A robot's lithium pack lies loose on a flat 3 mm plate, under a circuit board. This part must hold it there and guard it. Datum: the plate's top, under the pack's middle.

- Pack: 60 mm long, 30 mm wide, 10 mm high. It may swell slightly.
- A foam pad, 1.5 mm thick, goes on top of the pack, squeezed by 0.5 mm.
- Solder tails end 14.1 mm above the plate and must never reach the pack.
- Five leads leave on the left, 25 to 30 mm ahead of the middle, up to 9 mm high.
- Two M3 screws come up through the plate, 34.5 mm ahead and behind. They reach 4.5 mm above it and will be undone for each new pack.
- Board supports stand 34 mm to each side, on 7 mm washers.
- A knock throws the 30 g pack against its stops with about 4 N.
- 200 a year.

Stopping the pack on every side and shielding it from above makes this a box, open below. At 200 a year I print it in PETG.

Inside it is 61 × 31 × 11 mm: 0.5 mm of play on each side, and 1 mm above the pack for the squeezed foam, which gives if the cells swell. With 1.6 mm walls it stands 12.6 mm high, 1.5 mm under the solder tails. A 0.5 mm chamfer round the mouth guides it over the pack.

Screws that are undone often would wear a thread in plastic, so each end has an 8 mm boss for an M3 heat-set insert. The insert's hole is 4 mm wide and 7.5 mm deep, which leaves 2 mm of wall round it.

A notch 5.5 mm wide and 9.5 mm high lets the leads out on the left. It opens downwards, so the cover goes over the pack with the leads in place. Printed on its roof, the box needs no supports.

CAD program (CadQuery, mm):

```python
"""Battery cover. Open below; origin on the plate, under the middle of the pack."""

import cadquery as cq

ON = (True, True, False)
GRID = 2.54  # default pitch of row(), not used for this part
BATTERY = (55, 30, 10)
GUARD = (5, 28, 10)
PACK_L, PACK_X = BATTERY[0] + GUARD[0], 39
GUARD_X = PACK_X + BATTERY[0] / 2
PAD, PAD_SQUEEZE = (30, 20, 1.5), 0.5  # foam, which holds the cells down and lets them swell
COVER_WALL, COVER_PLAY, COVER_LEAD_IN, COVER_BOSS_D, COVER_NOTCH = 1.6, 0.5, 0.5, 8, (5.5, 9.5)
COVER_ROOM = (PACK_L + 2 * COVER_PLAY, BATTERY[1] + 2 * COVER_PLAY, BATTERY[2] + PAD[2] - PAD_SQUEEZE)
COVER_SCREWS = COVER_ROOM[0] + COVER_BOSS_D
INSERT_HOLE_D = 4
INSERT_DEPTH = 7.5


def row(count, pitch=GRID, rows=(0,)):
    """Points in rows along x, about their middle; here the two screw holes."""
    return [((i - (count - 1) / 2) * pitch, y) for y in rows for i in range(count)]


COVER_HOLES = row(2, COVER_SCREWS)

length, width, height = COVER_ROOM
bosses = cq.Workplane("XY").slot2D(COVER_SCREWS + COVER_BOSS_D, COVER_BOSS_D).extrude(height + COVER_WALL)
room = cq.Workplane("XY").box(length, width, height, centered=ON)
room_rim = cq.selectors.BoxSelector(
    (-(length + COVER_WALL) / 2, -(width + COVER_WALL) / 2, -0.1),
    ((length + COVER_WALL) / 2, (width + COVER_WALL) / 2, 0.1),
    boundingbox=True,
)
inserts = cq.Workplane("XY").pushPoints(COVER_HOLES).circle(INSERT_HOLE_D / 2).extrude(INSERT_DEPTH)
notch = (  # the pack's five leads leave to the left
    cq.Workplane("XY")
    .box(COVER_NOTCH[0], 2 * COVER_WALL, COVER_NOTCH[1], centered=ON)
    .translate((GUARD_X - PACK_X, width / 2, 0))
)

cover = (
    cq.Workplane("XY")
    .box(length + 2 * COVER_WALL, width + 2 * COVER_WALL, height + COVER_WALL, centered=ON)
    .edges("|Z")
    .fillet(COVER_WALL)
    .union(bosses)
    .cut(room)
    .edges(room_rim)
    .chamfer(COVER_LEAD_IN)
    .cut(inserts)
    .cut(notch)
)

result = cover
```
